- Holds a vibrating mesh disc in the outlet of a small water tank and keeps the water behind it. The disc turns the water into mist.
- Datum: the disc's front face is z = 0; the tank is behind it, at negative z.
- Disc: 16 mm across, 0.7 mm thick, mesh in the middle. It vibrates at about 110 kHz and must stay free to do so.
- Tank recess: 18.6 mm across at its floor, z = -1.95 mm, widening to 19.4 mm at its mouth, z = 0.6 mm. The outlet in the floor is 10 mm across.
- A wick, 5 mm wide, comes through the outlet and touches the disc's back.
- A rigid cap with a 12 mm hole closes the recess at z = 0.6 mm.
- Water with a little detergent; 50,000 a year.

A hard mount would damp the disc, and a loose one would leak. A ring of soft silicone, about 30 Shore A, does both jobs: it takes the disc's edge in a groove 16 mm across and 0.7 mm wide.

Behind the disc the ring is 1.6 mm thick, and in front 0.8 mm. With the disc, that makes 3.1 mm in a recess of 2.55 mm. The rubber gives way by 0.55 of its 2.4 mm, or 23%, so the cap alone makes the seal and no glue is needed.

The bore is 11 mm at the back, which clears the outlet and the wick. In front it is 13.6 mm, so the lip covers only 1.2 mm of the disc's edge. Outside, the ring measures 18.6 mm and fits the recess's floor.

It is compression moulded. The mould parts at the rim, clear of the sealing faces, and the soft lip strips off the core.

The part in FreeCAD (millimetres):

```python
"""Atomiser seal. A soft ring, 30 Shore A, that takes the disc's edge in its groove and leaves it free to swing; the disc's front is z = 0."""

import FreeCAD as App
import Part
from FreeCAD import Vector

ATOMISER_D = 16
ATOMISER_T = 0.7
SEAL_D = 18.6
SEAL_T = 1.6
SEAL_LIP = 0.8
OUTLET_D = 10


def rod(d, z0, z1):
    return Part.makeCylinder(d / 2, abs(z1 - z0), Vector(0, 0, min(z0, z1)))


seal = rod(SEAL_D, -ATOMISER_T - SEAL_T, SEAL_LIP)
seal = seal.cut(rod(ATOMISER_D, -ATOMISER_T, 0))
seal = seal.cut(rod(ATOMISER_D - 2.4, 0, SEAL_LIP))
seal = seal.cut(rod(OUTLET_D + 1, -ATOMISER_T - SEAL_T, 0))

result = seal.removeSplitter()
Part.show(result)
```
